Users refill a 10 litre spray tank several times an hour, in wet gloves. Design its screw cap.

Heights are from the neck's mouth. The neck is 84 mm outside. It carries two turns of a 60° ridge, 2.2 mm high and 0.9 mm wide at the crest, 5 mm pitch, starting 20 mm below the mouth. It is blown, so allow for some unevenness. A loose rubber ring, 74 x 88 mm and 3 mm thick, seals on the mouth; it should be squeezed to 2.3 mm and stay in the cap.

Up to 1.8 litres a minute leave the tank, and air has to follow, but nothing may splash out. For that we have a rubber umbrella valve 12 mm across, with a 2.5 mm stem.

Pesticides of every kind, sun, and drops onto concrete. 10,000 a year.

PP resists most farm chemicals and is tough enough to be dropped, and moulding gives the grip for nothing. Sun makes plain PP brittle, so it has to be a black grade stabilised against UV.

The cap is 30 mm high, with a body 94 mm across, a rim of 100 mm and 18 ribs for wet gloves. The bore is 84.9 mm. Its thread groove is 1.5 mm wide at the root against the ridge's 0.9 mm, which allows for the blown neck. Chamfers of 1.6 mm at both ends help it to start. Bore and thread are cut on a lathe after moulding.

Just below the floor is a groove 89.5 mm across. The sealing ring snaps into it, and the floor stands 2.3 mm above the mouth to give the squeeze asked for.

Two 1.2 mm holes beside the valve's stem let air in. At 1.8 l/min it moves at about 13 m/s, which costs only a few hundred pascals. The umbrella covers them from inside, so liquid can't leave.

CAD program (build123d, mm):

```python
"""Tank cap."""

import math
from build123d import *

CAP_D, CAP_BORE, CAP_LOW, CAP_FLOOR, CAP_TOP = 100, 84.9, -24, 2.3, 5
CAP_PITCH, CAP_DEPTH, CAP_TIP, CAP_START, CAP_RELIEF = 5, 2.2, 1.5, -20, (-6.5, 1.9)  # thread
CAP_CHAMFER = 1.6  # at both ends of the thread, down to its root
VALVE_STEM, CAP_VENTS, VENT_D = 2.5, [(3.8, 0), (-3.8, 0)], 1.2
CUT = Mode.SUBTRACT
Z = Vector(0, 0, 1)
SIDES = (1, -1)


def tan(angle):
    return math.tan(math.radians(angle))


def box(x0, x1, y0, y1):
    return [(x0, y0), (x1, y0), (x1, y1), (x0, y1)]


def sketch(points, r=0, plane=Plane.XY):
    with BuildSketch(plane) as outline:
        Polygon(*points, align=None)
        if r:
            fillet(outline.vertices(), r)
    return outline.sketch


def turned(profile, at=(0, 0, 0), way=Z, mode=Mode.ADD):
    """A (radius, height) profile revolved about an axis, at one point or at each of a list."""
    across = Plane((0, 0, 0), z_dir=way).x_dir
    planes = [Plane(p, x_dir=across, z_dir=across.cross(way)) for p in (at if isinstance(at, list) else [at])]
    add([Solid.revolve(sketch(profile, plane=plane).face(), 360, Axis(plane.origin, way)) for plane in planes], mode=mode)


def holes(points, d, z0, z1):
    with BuildSketch(Plane.XY.offset(z0)) as circles:
        with Locations(*points):
            Circle(d / 2)
    extrude(circles.sketch, z1 - z0, mode=CUT)


def thread_turn(d, depth, tip, pitch, start):
    """One right-handed turn of a 60 degree ridge that stands on the diameter d."""
    crest, foot = d / 2 + depth, d / 2 - 0.3
    base = tip / 2 + (crest - foot) * tan(30)
    section = Face(Wire.make_polygon([(foot, 0, start - base), (crest, 0, start - tip / 2), (crest, 0, start + tip / 2), (foot, 0, start + base)]))
    return Solid.sweep(section, Wire([Edge.make_helix(pitch, pitch, d / 2, (0, 0, start))]), is_frenet=True)


def cap_body():
    r = CAP_D / 2 - 3
    with BuildPart() as body:
        turned([(0, CAP_LOW), (CAP_D / 2, CAP_LOW), (CAP_D / 2 - 0.1, CAP_LOW + 2.5), (r, CAP_LOW + 3), (r - 0.5, CAP_TOP - 1), (r - 2.5, CAP_TOP + 1),
                (r - 5, CAP_TOP + 1), (r - 6, CAP_TOP), (0, CAP_TOP)])
        levels = ((r + 2, 2.6, CAP_LOW + 1), (r + 1.4, 2, CAP_TOP - 3), (r - 0.6, 1.8, CAP_TOP))
        grip = loft([sketch(box(r - 3, out, -w, w), 0, Plane.XY.offset(z)) for out, w, z in levels], ruled=True, mode=Mode.PRIVATE)
        with PolarLocations(0, 18, 10):
            add(grip)
        for s in SIDES:
            with BuildSketch(Plane.XY.offset(CAP_TOP)):
                with BuildLine():
                    ThreePointArc((-34, s * 22), (0, s * 6), (34, s * 22))
                    ThreePointArc((-33, s * 23.5), (0, s * 8), (33, s * 23.5))
                    Line((-34, s * 22), (-33, s * 23.5))
                    Line((34, s * 22), (33, s * 23.5))
                make_face()
            extrude(amount=1, dir=Z)
    return body.part


r, root, (low, high) = CAP_BORE / 2, CAP_BORE / 2 + CAP_DEPTH + 0.1, CAP_RELIEF
with BuildPart() as cap:
    add(cap_body())
    turned([(0, CAP_LOW), (root, CAP_LOW), (r, CAP_LOW + CAP_CHAMFER), (r, low - CAP_CHAMFER), (root, low), (root, high), (r, high),
            (r, CAP_FLOOR), (0, CAP_FLOOR)], mode=CUT)
    for turn in range(-2, 3):
        add(thread_turn(CAP_BORE, CAP_DEPTH, CAP_TIP, CAP_PITCH, CAP_START + turn * CAP_PITCH), mode=CUT)
    holes([(0, 0)], VALVE_STEM, CAP_FLOOR, CAP_TOP)
    holes(CAP_VENTS, VENT_D, CAP_FLOOR, CAP_TOP)

result = cap.part
```
